- Bracket that ties the left front of a rack unit to the rack post. Shelf rails carry the weight; this part only stops the unit from sliding.
- Datum: x = 0 at the unit's middle, y = 0 at its front, z = 0 at its underside. Left is -x.
- Unit's side wall: outer face at x = -222.5, with M3 threads at y 14 and 30, z 46.
- The cover leaves that wall bare up to y 37 and z 63.
- Rack post: its inner edge is at x = -225. The M5 screw is at x = -232.55, z 37.7. A 19 inch panel ends at x = -241.3.
- Nothing may stand proud of x = -225 behind the post's front face.
- Behind the post, the shelf rail's painted wall runs beside the unit. Its inner face is at x = -224.05 when the rail's M5 nut is in line with the rack screw, and nothing may stand proud of that either.
- Load: 86 N forwards or rearwards at the rack screw.
- Dry room, 10 to 35 °C. 3,000 a year.

An angle does this job: one leg on the side wall, the other in front of the post. I fold it from 1.2 mm DC01 steel, so the leg's outer face is at x = -223.7, 1.3 mm inside the post's edge but only 0.35 mm inside the rail's wall. No screw head fits in that gap, so the two M3 holes are countersunk.

Paint does fit. At about 0.08 mm a coat, the leg's two faces and the rail's inner face together carry 0.24 mm, which leaves 0.11 mm free. With 1.5 mm sheet the gap would be only 0.05 mm before painting, and ear and rail would overlap by 0.19 mm.

The 86 N acts 9.45 mm from the leg's middle and gives 813 N mm. The leg is 32 mm high. Even if 5.4 mm is taken off for a screw hole, the stress is 813 / 6.4 = 127 MPa, below the 140 MPa at which DC01 may begin to yield. In 1 mm sheet it would be 185 MPa.

The leg is 36 mm long, which holds both screws and gives the press brake a good flange. The rack hole is 6.5 mm for an M5 screw, to take up scatter between racks. The outer corners have a 2 mm radius because hands pass them. The blank is turret-punched, folded, tumbled and powder-coated black.

The model, in FreeCAD:

```python
"""Left ear."""

import math

import FreeCAD as App
import Part
from FreeCAD import Vector

WIDTH = 447
T = 1
EAR_T = 1.2  # leaves room for the paint between leg and rail
SIDE = WIDTH / 2 - T
SINK_D = 5.4
SINK_ANGLE = 120
CLEAR = 3.2
RACK_HOLES, RACK_PANEL = 465.1, 482.6
EAR_ZS, EAR_HOLE_Z, EAR_HOLE, EAR_LEG = (30, 62), 37.7, 6.5, 36
EAR_SCREWS = [(14, 46), (30, 46)]

inner = -SIDE
outer = -(SIDE + EAR_T)
tip = -RACK_PANEL / 2
bend = 2 * EAR_T  # outside radius of the fold; the inside radius is one thickness

# Folded sheet: a leg along y and a flange along x
z = EAR_ZS[0]
centre = Vector(inner - bend, bend, z)
diagonal = Vector(math.sqrt(0.5), -math.sqrt(0.5), 0)
p1 = Vector(outer, EAR_LEG, z)
p2 = Vector(outer, bend, z)
p3 = Vector(inner - bend, EAR_T, z)
p4 = Vector(tip, EAR_T, z)
p5 = Vector(tip, 0, z)
p6 = Vector(inner - bend, 0, z)
p7 = Vector(inner, bend, z)
p8 = Vector(inner, EAR_LEG, z)
profile = Part.Wire([
    Part.LineSegment(p1, p2).toShape(),
    Part.Arc(p2, centre + diagonal * (bend - EAR_T), p3).toShape(),
    Part.LineSegment(p3, p4).toShape(),
    Part.LineSegment(p4, p5).toShape(),
    Part.LineSegment(p5, p6).toShape(),
    Part.Arc(p6, centre + diagonal * bend, p7).toShape(),
    Part.LineSegment(p7, p8).toShape(),
    Part.LineSegment(p8, p1).toShape(),
])
ear = Part.Face(profile).extrude(Vector(0, 0, EAR_ZS[1] - EAR_ZS[0]))

# Rounded corners at the flange's free end
corners = [
    e for e in ear.Edges
    if e.BoundBox.XMax < tip + 0.01 and e.BoundBox.ZLength < 0.01
]
ear = ear.makeFillet(2, corners)

# Rack hole
ear = ear.cut(Part.makeCylinder(
    EAR_HOLE / 2, 3 * EAR_T, Vector(-RACK_HOLES / 2, -EAR_T, EAR_HOLE_Z), Vector(0, 1, 0)
))

# Countersunk holes for flat heads, sunk from the outer face of the leg
sink_depth = SINK_D / 2 / math.tan(math.radians(SINK_ANGLE / 2))
for y, z in EAR_SCREWS:
    start = Vector(outer, y, z)
    ear = ear.cut(Part.makeCylinder(
        CLEAR / 2, 3 * EAR_T, start - Vector(EAR_T, 0, 0), Vector(1, 0, 0)
    ))
    ear = ear.cut(Part.makeCone(SINK_D / 2, 0, sink_depth, start, Vector(1, 0, 0)))

result = ear
Part.show(result)
```
